A pair of small angular-contact bearings, 13 mm outside and with outer rings bored 10.4 mm, sits in a bracket with its end ring 1 mm below the bracket's face, and this part clamps the outer rings there, although the pair may be up to 0.5 mm under its width. The bracket offers four M2 holes at 15 x 9 mm round the screw's axis; an 8 mm ball screw turns through the middle, a rubber buffer passes 7.5 mm below the axis, and a moving block comes to 4.8 mm from the ring's face. In an overrun the rings push outward with 415 N, and 600 pieces are needed a year for clean, greased use indoors.

The clamp has to reach the ring before it reaches the bracket. A spigot 1.7 mm long enters the 1 mm recess and leaves the plate 0.7 mm off the bracket, so a pair 0.5 mm too narrow is still held, with 0.2 mm to spare.

The spigot is 12.94 mm across and bored 11 mm. It presses only on the outer ring and clears the turning screw by 1.5 mm all round.

The plate measures 22 x 14.4 x 2.5 mm. Its lower edge stops 7.2 mm below the axis, 0.3 mm above the buffer's path. Countersunk screws keep the outer face flat, 4.2 mm from the ring and so 0.6 mm short of the moving block.

Each M2 screw takes 415/4 = 104 N of the overrun, or 50 MPa on 2.07 mm². Stainless 303 mills cleanly and needs no plating; spigot, face and bore are cut in one set-up, so they run true.

The part in build123d (millimetres):

```python
"""Bearing retainer.

The origin lies on the screw's axis, in the plate's face toward the bracket. X runs across, Y up, Z away from the bearings.
The spigot points to -Z and meets the end ring at z = -1.7.
"""

from build123d import *

CLEAR = {2: 2.4, 2.5: 2.9, 3: 3.4, 4: 4.5}
BEARING_D = 13
SHOULDER_BORE = 11
RETAINER_W, RETAINER_H, RETAINER_T, RETAINER_R = 22, 14.4, 2.5, 2
SPIGOT_D, SPIGOT_L = BEARING_D - 0.06, 1.7
RETAINER_PITCH = (15, 9)
SUNK_HEAD_D = 4.5
SIDES = (-1, 1)


def pair(pitch):
    return [side * pitch / 2 for side in SIDES]


def grid(pitch_a, pitch_b):
    return [(a, b) for a in pair(pitch_a) for b in pair(pitch_b)]


with BuildPart() as retainer:
    with BuildSketch():
        RectangleRounded(RETAINER_W, RETAINER_H, RETAINER_R)
    extrude(amount=RETAINER_T)
    with BuildSketch():
        Circle(SPIGOT_D / 2)
    extrude(amount=-SPIGOT_L)
    Hole(SHOULDER_BORE / 2)
    with Locations([(x, y, RETAINER_T) for x, y in grid(*RETAINER_PITCH)]):
        CounterSinkHole(CLEAR[2] / 2, SUNK_HEAD_D / 2, RETAINER_T, 90)

result = retainer.part
```
